Three inductive sensors on a column's floor must notice a carriage that passes at up to 166 mm/s, and this part is what they detect. Measured backwards from the carriage's rear face and sideways from the centreline, it fixes to M3 threads at ±4.5 mm; a 15 mm ball screw stands in the way, its axis 30 mm back on the centreline; and the sensing faces, 8 mm wide and with a range of 2.5 mm, lie 45 mm back and 34 mm to one side, with the column's wall at 42.5 mm. An end sensor must stay covered for 12 mm after it trips, and the home sensor from 8 mm before its mark to 8 mm after; clean air, 200 a year.

The target has to get round the screw, so it is a strip with two bends: a foot on the carriage, a leg straight back, and a tip turned outwards over the sensors. The leg stands 14 mm off the centreline and clears the screw by 6.5 mm.

The tip's face is 43.8 mm back, 1.2 mm from the sensors and about half their range. It ends 38 mm out, level with the sensors' edge and 4.5 mm from the wall.

A height of 20 mm answers both signals. An end sensor is still covered by 8 mm after the 12 mm of overrun, and home is covered for 10 mm each way.

Inductive sensors see mild steel at their full range, so it is 1 mm DC01, laser cut, bent and nickel plated against rust. Both bends have a 1 mm inner radius. Two 3.4 mm holes take the screws.

The model, in OpenSCAD:

```openscad
// Limit flag. The screw's axis is x = y = 0 and +y points to the front, so the carriage's rear face is at y = 30.
// z = 0 is the middle of the carriage's height; the flag and its screws are centred 17.5 below it.

$fn = 96;
eps = 0.01;

CLEARANCE = 3.4;  // M3
SEAT_Y = 17;
BLOCK_H = 13;
PLATE_BACK = SEAT_Y + BLOCK_H;

// it passes 1.2 over the sensors, and covers a limit through all its overtravel
FLAG_T = 1;
FLAG_Z = -17.5;
FLAG_H = 20;
FLAG_XS = [-9, 14, 38];
FLAG_Y = -13.8;
FLAG_SCREWS = [-4.5, 4.5];

foot = FLAG_XS[0];
leg = FLAG_XS[1];
tip = FLAG_XS[2];

// Points of a quarter turn about centre, from the angle start to the angle end.
function arc(centre, r, start, end, steps = $fn / 4) =
    [for (i = [0:steps])
        let (a = start + (end - start) * i / steps)
        centre + r * [cos(a), sin(a)]];

module section() {
    inner = FLAG_T;
    outer = 2 * FLAG_T;
    foot_bend = [leg - inner, PLATE_BACK - outer];
    tip_bend = [leg + outer, FLAG_Y + outer];

    polygon(concat(
        [[foot, PLATE_BACK], [foot, PLATE_BACK - FLAG_T]],
        arc(foot_bend, inner, 90, 0),
        arc(tip_bend, outer, 180, 270),
        [[tip, FLAG_Y], [tip, FLAG_Y + FLAG_T]],
        arc(tip_bend, inner, 270, 180),
        arc(foot_bend, outer, 0, 90)
    ));
}

difference() {
    translate([0, 0, FLAG_Z])
        linear_extrude(height = FLAG_H, center = true)
            section();

    for (x = FLAG_SCREWS)
        translate([x, PLATE_BACK + eps, FLAG_Z])
            rotate([90, 0, 0])
                cylinder(d = CLEARANCE, h = FLAG_T + 2 * eps);
}
```
